Two opposed keys stop a sliding cup from turning in the housing of a prosthetic shock absorber, 2,000 a year in all.

From the pylon's axis, the housing's keyway has its floor at 21.7 mm and is 6.0 mm wide; the bore around it is 41 mm. The cup's keyway is 6.1 mm wide with its floor at 17.4 mm, and has a radius of 0.5 mm along the floor's edges. Above the housing's lower face, the key may occupy 13 to 40 mm. M3 × 6 button screws come in from outside, at 23 and 33 mm, their heads seated 24 mm from the axis.

The cup is nickel-plated aluminium. It slides 10 mm along the key at each hard step while 25 N m passes through the pair, in alternating directions. Grease is there but seldom renewed. The cup is pushed on from below, unseen.

Half of 25 N m at about 19 mm radius is 0.66 kN on each key, rubbing as it slides. Phosphor bronze runs well on nickel with little grease, and the key can be replaced when it wears.

It is a flat bar, 26.5 mm long and 4 mm thick. With its back on the housing's keyway floor, its inner face stands at 17.7 mm, 0.3 mm clear of the cup's keyway floor. Sharp inner edges would meet the 0.5 mm radius beside that floor about 0.04 mm before the flanks touch, and would scrape the nickel. Both long inner edges are therefore chamfered by 0.3 mm, so that only the flanks touch. The screw holes would also take the key turned over, so it must be fitted with these chamfers toward the axis. It is 5.96 mm wide: a close fit in the housing, and free in the cup.

The housing's keyway holds it 1.4 mm deep at the flanks and takes the torque. The cup pushes about 2 mm nearer the axis than the housing holds, which tips the key with 1.3 N m, so the two screws must also hold its back down. With 3 mm from them to the back's edge, they share a pull of 0.44 kN, which is little for two M3 screws. They are tapped right through and find 3.7 mm of thread, ending just short of the inner face.

The corners are chamfered by 1 mm, which guides the cup on. It is milled from flat bar, tapped, faced to thickness, then chamfered along its inner edges.

The model, in CadQuery:

```python
"""Torque key."""

import cadquery as cq

M3 = 3
KEY_SCREWS = (23, 33)
CEILING = 40
KEY_W = 6
KEY_T = 4
KEY_FROM = 13.5
KEY_PLAY = 0.04
EDGE = 0.5
BREAK = 0.3  # keeps the long inner edges off the radius in the cup's keyway

KEY_MIDDLE = (KEY_FROM + CEILING) / 2
KEY_HOLES = [(KEY_MIDDLE - z, 0) for z in KEY_SCREWS]


def make_torque_key():
    """It lies on the face that looks toward the pylon's axis, its lower end toward +x.

    The origin is at the middle of its length, 26.75 mm above the housing's lower face.
    """
    return (
        cq.Workplane("XY")
        .box(CEILING - KEY_FROM, KEY_W - KEY_PLAY, KEY_T, centered=(True, True, False))
        .edges("|Z")
        .chamfer(2 * EDGE)
        .faces("<Z")
        .edges("|X")
        .chamfer(BREAK)
        .faces(">Z")
        .workplane(origin=(0, 0, 0))
        .pushPoints(KEY_HOLES)
        .hole(M3)
    )


result = make_torque_key()
```
